The depth stop of a hand plane hangs on this sliding piece, which an M6 × 1 screw from above raises and lowers without moving along its own axis. All depths are from the plane's top: the wooden mortise is 18 × 10 mm from 37 to 78 mm, with an 18 × 15 mm room above it, its corners rounded to 4.5 mm; the screw ends at 43.6 mm, and its lock nut at 14 mm. Below hangs a 4 mm plate with two 3.4 mm holes 9 mm apart, whose sole must stop at 98 mm and rise 16 mm from there; 200 N may act 43.5 mm off the axis, the wood swells and shrinks across the 10 mm width, and 40 posts a year are made.

The off-centre load tilts the post, so it fits the mortise closely over 41 mm at every setting: 17.9 × 9.8 mm, with 0.1 mm of play along the grain and 0.2 mm across it, where the wood shrinks. The rectangular shape also keeps it from turning with the screw.

A rim 17 × 14 × 4 mm at the top lands on the mortise's step and sets the lowest position. The post is 61 mm long, so at its highest it stays 3 mm below the lock nut.

C360 brass machines and taps cleanly, does not rust in the mortise and runs well on a steel screw. It is milled from flat bar. The M6 thread is 28.5 mm deep: the screw is 10.6 mm in at the lowest setting and 26.6 mm at the highest. Two M3 threads below take the plate.

The model, in CadQuery:

```python
"""Post. z runs up from its underside, which lies 94 mm below the plane's top at the lowest setting."""

import cadquery as cq

SCREW_D = 6
SCREW_PITCH = 1
POST_L, POST_W, POST_H, POST_TAP = 18, 10, 61, 28.5  # the mortise's length and width, the post's height and its thread's depth
POST_PLAY = 0.1, 0.2  # along the grain, and across it, where the wood shrinks
POST_RIM, POST_RIM_H, POST_RIM_R, RIM_PLAY = 2, 4, 4, 1  # lands on the mortise's step and stops the plate's sole at 98 mm
SHOE_SCREW_PITCH = 9
SHOE_TAP = 7.5
POST_SHANK = POST_L - POST_PLAY[0], POST_W - POST_PLAY[1]
POST_HEAD = POST_L - RIM_PLAY, POST_W + 2 * POST_RIM
SHOE_SCREW = (3, 10)

head = (
    cq.Workplane("XY", origin=(0, 0, POST_H))
    .rect(*POST_HEAD)
    .extrude(-POST_RIM_H)
    .edges("|Z")
    .fillet(POST_RIM_R)
)

post = (
    cq.Workplane("XY")
    .rect(*POST_SHANK)
    .extrude(POST_H - POST_RIM_H)
    .union(head)
    .faces(">Z")
    .workplane(origin=(0, 0, POST_H))
    .hole(SCREW_D, POST_TAP)  # M6
    .faces(">Z")
    .workplane(origin=(0, 0, POST_H))
    .hole(SCREW_D - SCREW_PITCH, POST_TAP + 3 * SCREW_PITCH)
    .faces("<Z")
    .workplane(origin=(0, 0, 0))
    .rarray(SHOE_SCREW_PITCH, 1, 2, 1)
    .hole(SHOE_SCREW[0], SHOE_TAP)  # M3
    .faces("<Z")
    .workplane(origin=(0, 0, 0))
    .rarray(SHOE_SCREW_PITCH, 1, 2, 1)
    .hole(SHOE_SCREW[0] - 0.5, SHOE_TAP + 1.5)
)

result = post
```
